Disc weights are stacked on top of a tester's post to load the pencil, and the operator changes them several times a day. We need the pin that centres them.

The discs have 8.2 mm bores. One is 25 mm high and two are 12.5 mm; all three may be on at once, 1 kg together, resting on the post's top face and not on the pin. The last disc should be easy to find and drop on, without looking closely.

The post's top has an M6 thread, 14.5 mm deep, that opens into a slot where a link moves; nothing may enter that slot. The pin must stand square and survive a disc being knocked against it. Alcohol wipes are routine. 300 a year.

The pin guides and doesn't carry, so its size comes from the discs: 8 mm in an 8.2 mm bore slides freely and keeps each disc within 0.1 mm of centre.

The full stack is 50 mm high. I make the pin 65 mm, so 15 mm still shows above it and the last disc has something to land on. A 0.8 mm bevel at the top leads the bore on.

Below, an M6 stub 11 mm long ends 3.5 mm short of the link's slot. A relief, 4.7 mm across and 2 mm long, lets the thread run out before the shoulder. The 8 mm shoulder therefore pulls down flat on the post, and that is what holds the pin square.

Bright bar of stainless 303 already has the right diameter and a smooth surface, so only the ends are turned. It needs no coating that the discs could scrape off.

CAD program (OpenSCAD, mm):

```openscad
// Weight pin.

$fn = 96;

pin_d = 8;
pin_h = 65;
pin_thread = 6;
pin_stub = 11;
pin_relief_d = 4.7;
pin_relief_l = 2;

// Revolves an outline of [diameter, z] corners about z.
module turn(outline) {
    rotate_extrude()
        polygon([for (p = outline) [p[0] / 2, p[1]]]);
}

// Outline of a male thread from its chamfered tip up to the relief under a shoulder.
function stub(m, tip, shoulder, relief_d, relief_l) = [
    [relief_d, tip],
    [m, tip + (m - relief_d) / 2],
    [m, shoulder - relief_l],
    [relief_d, shoulder - relief_l],
    [relief_d, shoulder]
];

turn(concat(
    [[0, -pin_stub]],
    stub(pin_thread, -pin_stub, 0, pin_relief_d, pin_relief_l),
    [[pin_d, 0], [pin_d, pin_h - 0.8], [pin_d - 1.6, pin_h], [0, pin_h]]
));
```
